Two identical tabs guide the upright 10 mm pin that locks a platform's sliding deck. The pin's axis is 27 mm from the deck's flat steel side, and its lower end drops into a slot in the main floor. Heights are from that floor: one tab has its underside at 6 mm, the other at 66 mm. A cross pin 20 mm long, lying along the deck's side, must meet the upper tab's underside to end the lift. In assembly the lower tab passes beneath a fixed stop, 20 mm high, whose foot is 52 mm out from the deck's side. A person shoving the locked deck loads the pin's lower end with 1 kN along the side. 6,000 tabs a year.

The pin is pushed just below the floor's surface, so the lower tab works hardest: 1 kN × 71/60 = 1.2 kN. A flat lug of 6 mm mild steel, welded on edge to the deck's side, takes this in its own plane. At its 30 mm wide root, 27 mm from the pin, the stress is about 35 MPa, so S235 is enough.

The hole is 11 mm, which lets a painted pin slide freely. Round it the eye has a radius of 14 mm. That makes it 28 mm wide, so the 20 mm cross pin lands wholly on the upper tab.

The tip is 41 mm from the deck's side and passes the stop's foot with 11 mm to spare. The lower tab's top is at 12 mm, 8 mm under the stop. One laser-cut outline serves both places.

The part in FreeCAD (millimetres):

```python
"""Lock tab, lying flat: the pin's axis is x = y = 0, the underside z = 0, and the edge welded to the deck's side y = 27."""

from math import acos, atan2, cos, hypot, sin
import FreeCAD as App
import Part
from FreeCAD import Vector

SKIN = 6
EXT_Y = 460
LOCK_AT = (-735, -487)
LOCK_D = 10

EYE_R = 14
HALF_WIDTH = 15
top = -EXT_Y - LOCK_AT[1]

# The sides run from the top corners tangent to the eye
angle = atan2(top, HALF_WIDTH) - acos(EYE_R / hypot(HALF_WIDTH, top))
x, y = EYE_R * cos(angle), EYE_R * sin(angle)

sides = Part.makePolygon([
    Vector(x, y, 0),
    Vector(HALF_WIDTH, top, 0),
    Vector(-HALF_WIDTH, top, 0),
    Vector(-x, y, 0),
])
eye = Part.Arc(Vector(-x, y, 0), Vector(0, -EYE_R, 0), Vector(x, y, 0)).toShape()
outline = Part.Wire(sides.Edges + [eye])

tab = Part.Face(outline).extrude(Vector(0, 0, SKIN))
tab = tab.cut(Part.makeCylinder((LOCK_D + 1) / 2, SKIN))

result = tab
Part.show(result)
```
